Spray bars on a cleaning robot are aluminium tubes that must be closed at both ends. On one of the two bars the closures also hold the bar between the end plates of a hood, where a hand-turned screw fixes its angle.

- Tube: 18 mm outside, 14 mm inside, 1,086 mm long.
- Hood end plates: 2 mm thick, inner faces 1,090.8 mm apart. The bar goes in between them after painting.
- Screw: M6 x 10 mm wing screw through each plate, on the tube's axis. It is loosened often.
- Water pressure: 3 bar; no leak is allowed, not even through the screw's hole.
- The other bar uses the same closure without a screw.
- 1,200 pieces a year.

A thin cap couldn't hold a thread, so the thread goes into a long spigot inside the tube. The plug is turned from 6061, which welds to the tube, and has a 2 mm cap of the tube's own 18 mm diameter. Bar and caps are then 1,090 mm long and leave 0.4 mm at each end for paint and fitting.

The spigot is 13.7 mm across, loose enough to push in by hand, and 16 mm long. The M6 thread is 10 mm deep, more than the 7.6 mm that the screw reaches. The drill stops about 3.5 mm before the spigot's end, so no water gets to the thread.

The weld round the cap makes the seal. It carries little: 0.3 MPa on the 14 mm bore is 46 N.

The part in CadQuery (millimetres):

```python
"""Bar plug."""

import cadquery as cq

PITCH = {3: 0.5, 4: 0.7, 5: 0.8, 6: 1, 8: 1.25}  # ISO metric coarse
SHEET = 2
STOUT = 3
NEST = 0.4  # play a side where coated pieces go over or into one another
SUPPORT_Y = 527.5
SUPPORT_W = 29
HOOD_Y = SUPPORT_Y + SUPPORT_W / 2 + STOUT + NEST + SHEET  # its welded ends go over the supports and the front spray bar
BAR_D = 18
BAR_WALL = 2
BAR_L = 1086


def tapped(size, depth, place):
    """A blind thread down from place, with its tap drill three pitches deeper."""
    pitch = PITCH[size]
    core, end = round((size - pitch) * 20) / 20, depth + 3 * pitch
    return (
        cq.Workplane("XZ")
        .polyline([
            (0, 0),
            (size / 2, 0),
            (size / 2, -depth),
            (core / 2, -depth),
            (core / 2, -end),
            (0, -end - 0.3 * core),
        ])
        .close()
        .revolve(360, (0, 0, 0), (0, 1, 0))
        .translate(place)
    )


PLUG_CAP, PLUG_THREAD = HOOD_Y - SHEET - NEST - BAR_L / 2, 10

bore = BAR_D - 2 * BAR_WALL - 0.3
plug = (
    cq.Workplane("XY", origin=(0, 0, -16))
    .circle(bore / 2)
    .extrude(16)
    .edges("<Z")
    .chamfer(0.5)
)
cap = cq.Workplane("XY").circle(BAR_D / 2).extrude(PLUG_CAP).edges(">Z").chamfer(0.5)
plug = plug.union(cap).cut(tapped(6, PLUG_THREAD, (0, 0, PLUG_CAP)))

result = plug
```
